We need the bar that a locking cam pulls on in a robot tool changer, 1,200 a year. Measure along its axis from the middle.

The cam is 24 mm wide, sits centrally in a 25 mm slot and bears on a surface of about 6 mm radius. It pulls sideways with 12 kN in regular use and 20 kN at rare peaks. On each side an aluminium cheek with a 12 H7 through bore runs from 12.5 to 47 mm. Towards the cam's carrier, the wall of that bore is only 1.5 mm thick between 12.5 and 27 mm, so keep pressure off its edge.

An M5 set screw with a flat tip comes in square to the axis at 23 mm, on one side only. It must keep the bar in place without being loaded by the cam. Fitters should be able to insert the bar either end first, and push it out when worn.

The thin wall decides the shape. A plain bar would bend and press on the bore mouths, just where the wall is 1.5 mm. So the middle is ground to 11.83 mm and the ends to 11.99 mm, with full size reached at 31 mm, past the thin stretch. The bending pin then beds along the cheeks.

At 94 mm it fills both cheeks and reaches 20 mm past the thin stretch on each side. With each reaction 5 mm inside its cheek, bending reaches about 10,000 × (17.5 − 6) / 163 = 710 MPa. That calls for quenched and tempered 42CrMo4, with a 55 HRC induction-hardened skin against the cam's rubbing.

A groove 1 mm deep with a 4 mm floor takes the set screw's tip. There is one at 23 mm on each side of the middle, so either end can go in first. The pin is turned, hardened and then ground with a profiled wheel. Chamfers of 1 mm lead it into the bore.

CAD program (CadQuery, mm):

```python
"""Lock pin."""

from math import radians, tan
import cadquery as cq

LOBE_W = 94
POCKET_W = 25
PIN_D = 12
PIN_SCREW_V = 23
PIN_L = LOBE_W  # over both cheeks: a flat pusher drives the pin in until it stops on the cheek's outer side
PIN_PLAY = 0.01
PIN_CHAMFER = 1
PIN_RELIEF, PIN_LAND_V = 0.16, 31
GROOVE_W, GROOVE_DEPTH, GROOVE_FLANK = 4, 1, 45  # seat of the set screw's tip
PIN_R = (PIN_D - PIN_PLAY) / 2
PIN_WAIST_R, PIN_GROOVE_R = PIN_R - PIN_RELIEF / 2, PIN_R - PIN_RELIEF / 4


def screw_groove(r, z, beyond=0):
    """Corners of a set screw's groove in a turned profile, rising along z; its flanks may run on beyond r."""
    half = GROOVE_W / 2 + (GROOVE_DEPTH + beyond) / tan(radians(GROOVE_FLANK))
    return [(r + beyond, z - half), (r - GROOVE_DEPTH, z - GROOVE_W / 2), (r - GROOVE_DEPTH, z + GROOVE_W / 2), (r + beyond, z + half)]


def pin_flank(stock=0):
    """Corners (r, v) of a lock pin's ground side, from its middle to one end, with stock left on it."""
    return [(PIN_WAIST_R + stock, 0), (PIN_WAIST_R + stock, POCKET_W / 2), *screw_groove(PIN_GROOVE_R, PIN_SCREW_V, stock),
            (PIN_R + stock, PIN_LAND_V), (PIN_R + stock, PIN_L / 2)]


flank = pin_flank()[1:]
pin = (
    cq.Workplane("XZ")
    .polyline([(0, -PIN_L / 2), *[(r, -v) for r, v in reversed(flank)], *flank, (0, PIN_L / 2)])
    .close()
    .revolve(360, (0, 0), (0, 1))
    .faces("<Z or >Z")
    .edges()
    .chamfer(PIN_CHAMFER)
)

result = pin
```
